A robot's flank is a 5 mm sheet that sweeps out into a shoulder over the wheels. At the robot's ends its raw edge would show. This part makes the edge look turned down; it fits on the left as one faces an end. Four are needed a year.

In mm: out from the centre plane, and z above the ground. The end face is 420 from the robot's middle.

- The flank's inner surface: upright at 207 out, up to z 375 at the front end and 409 at the rear; below, a curve of 55 radius; then level at z 309.
- In plan the body's corner has a radius of 40 and ends at 310 out.
- The side band below leaves a wedge free round that corner: 10 high at the end face, 1.5 high where it stops, 34 further back.
- The end panel's edge stays 10.8 inside the flank's inner surface up to z 375.8, where it steps out to 0.8 from it.
- A block behind takes a 2.9 mm tapping screw at 259 out, z 304.
- Rain, sun and knocks.

This edge climbs a curve in one plane and then goes round a corner in another, so it cannot be bent from one strip of sheet. It is sintered from nylon powder and painted to match the flank.

The section is 10 mm wide and 5 mm thick. Ten millimetres leave a seam of 0.8 mm to the end panel, and 5 mm match the thickness of the sheet. From z 375 the lip runs down the flank's inner face, round the 55 mm curve and out under the shoulder, flush with the end face. Then it turns the body's corner at 40 mm radius and tapers from 10 to 1.5 mm, filling the wedge that the side band leaves, so that it fades out instead of ending in a step.

Its long upper face lies against the flank and is bonded there. One 3.3 mm hole takes the screw into the block, which holds the lip in place while the adhesive sets and afterwards.

The part in FreeCAD (millimetres):

```python
"""Left shoulder lip."""

import math
import FreeCAD as App
import Part
from FreeCAD import Vector

skin = 5
band_x, shell_y, band_r, band_seam_x = 310, 420, 40, 266
shoulder_z, flank_x, cove_r, lip_h = 314, 212, 50, 10
flank_foot_z = 375
CLEAR = {2: 2.4, 2.5: 2.9, 3: 3.4, 4: 4.5, 5: 5.5, 6: 6.6, 8: 9, 2.9: 3.3, 4.2: 4.6}
Y = Vector(0, 1, 0)
Z = Vector(0, 0, 1)


def slope_line(r, z):
    """The lip's lower edge at radius r from the corner's axis: it rises from the full lip height to nothing over a quarter turn."""
    centre = Vector(band_x - band_r, shell_y - band_r, z)
    ellipse = Part.Ellipse(centre + Vector(0, r, -lip_h), centre + Vector(r, 0, 0), centre)
    return Part.ArcOfEllipse(ellipse, -math.pi / 18, math.pi / 2).toShape()


def make_corner(z):
    """The lip round the corner of the band: it tapers away, and its cut edges stand square to the sheet."""
    base = Vector(band_x - band_r, shell_y - band_r, z - lip_h - 1)
    end = math.degrees(math.asin(6 / band_r))
    sheet = Part.makeCylinder(band_r, lip_h + 1, base, Z, 90 - end).rotated(base, Z, end)
    sheet = sheet.cut(Part.makeCylinder(band_r - skin, lip_h + 1, base, Z))
    slope = Part.makeRuledSurface(slope_line(band_r - skin - 5, z), slope_line(band_r + 5, z))
    return sheet.common(slope.extrude(Z * (2 * lip_h)))


def make_edge(x, z):
    """The flat part of the lip, from the flank's foot to the start of the band's corner."""
    r, y = cove_r + skin, shell_y - skin
    end_x = band_x - band_r
    cove_x, cove_z = x + r, z + r

    def cove(radius):
        d = radius * math.sqrt(0.5)
        return Part.Arc(
            Vector(cove_x, y, cove_z - radius),
            Vector(cove_x - d, y, cove_z - d),
            Vector(cove_x - radius, y, cove_z),
        ).toShape()

    flank = Part.makePolygon([
        Vector(x, y, cove_z),
        Vector(x, y, flank_foot_z),
        Vector(x - lip_h, y, flank_foot_z),
        Vector(x - lip_h, y, cove_z),
    ])
    seam = Part.makePolygon([
        Vector(cove_x, y, z - lip_h),
        Vector(end_x, y, z - lip_h),
        Vector(end_x, y, z),
        Vector(cove_x, y, z),
    ])
    outline = Part.Wire([cove(r)] + flank.Edges + [cove(r + lip_h)] + seam.Edges)
    return Part.Face(outline).extrude(Y * skin)


def make_left_shoulder_lip():
    """The turned-down edge of a shoulder, on the left as one faces that end of the robot."""
    x, z = flank_x - skin, shoulder_z - skin
    lip = make_edge(x, z).fuse(make_corner(z)).removeSplitter()
    screw = Vector(band_seam_x - 7, shell_y - 12, z - lip_h / 2)
    return lip.cut(Part.makeCylinder(CLEAR[2.9] / 2, 13, screw, Y))


result = make_left_shoulder_lip()
Part.show(result)
```
